A fuel tap hangs from a tank by this part, which must pull the two together while neither of them turns. The tap's neck is threaded M16 x 1 left-hand and the tank's spigot M16 x 1 right-hand; a 1.5 mm gasket is squeezed between their ends. The tap is delivered with the part already 4 turns on the neck, only the first 9.5 mm of the neck is free to be covered, and room toward the engine ends 15 mm from the thread's axis. It is tightened with an ordinary spanner, out in rain and road salt, and 30,000 are wanted yearly.

With opposite threads on its two neighbours, the nut works as a turnbuckle: each turn closes the gap by 2 mm. It is turned from 19 mm hexagon bar in free-cutting steel 11SMnPb30 and zinc plated. Its corners reach 11 mm from the axis.

The length is 12.5 mm: 5.5 mm of left-hand thread, a 2.5 mm relief and 4.5 mm of right-hand thread. The 16.4 mm relief gives both taps room to run out.

From 4 turns on, the union closes in 3.5 turns with the neck 7.5 mm in. That is still inside the relief, so the neck never meets the wrong thread. The spigot is then held by 3.5 mm, which is modest but enough for a light tap.

The tank end is a round collar, 18.8 mm across, so the two ends can be told apart. The remaining 8 mm of hexagon takes the spanner.

CAD program (CadQuery, mm):

```python
"""Union nut."""

from math import radians, sqrt, tan
import cadquery as cq

THREAD_D = 16
NUT_AF, NUT_L, HEX_CHAMFER_ANGLE = 19, 12.5, 30
COLLAR_D, COLLAR_L, COLLAR_CHAMFER = 18.8, 4.5, 0.5
RELIEF_D, RELIEF_AT, RELIEF_W = 16.4, 5.5, 2.5  # parts the nut's two threads


def lean(length, angle):
    return length * tan(radians(angle))


corner = NUT_AF / sqrt(3)
drop = lean(corner - COLLAR_D / 2, HEX_CHAMFER_ANGLE)
hex_l = NUT_L - COLLAR_L

turned = (
    cq.Workplane("XZ")
    .polyline([
        (THREAD_D / 2, 0),
        (COLLAR_D / 2, 0),
        (corner, drop),
        (corner + 1, hex_l / 2),
        (corner, hex_l - drop),
        (COLLAR_D / 2, hex_l),
        (COLLAR_D / 2, NUT_L - COLLAR_CHAMFER),
        (COLLAR_D / 2 - COLLAR_CHAMFER, NUT_L),
        (THREAD_D / 2, NUT_L),
    ])
    .close()
    .revolve(360, (0, 0, 0), (0, 1, 0))
)
relief = cq.Workplane("XY", origin=(0, 0, RELIEF_AT)).circle(RELIEF_D / 2).extrude(RELIEF_W)

nut = (
    cq.Workplane("XY")
    .polygon(6, 2 * corner)
    .extrude(NUT_L)
    .intersect(turned)
    .cut(relief)
)

result = nut
```
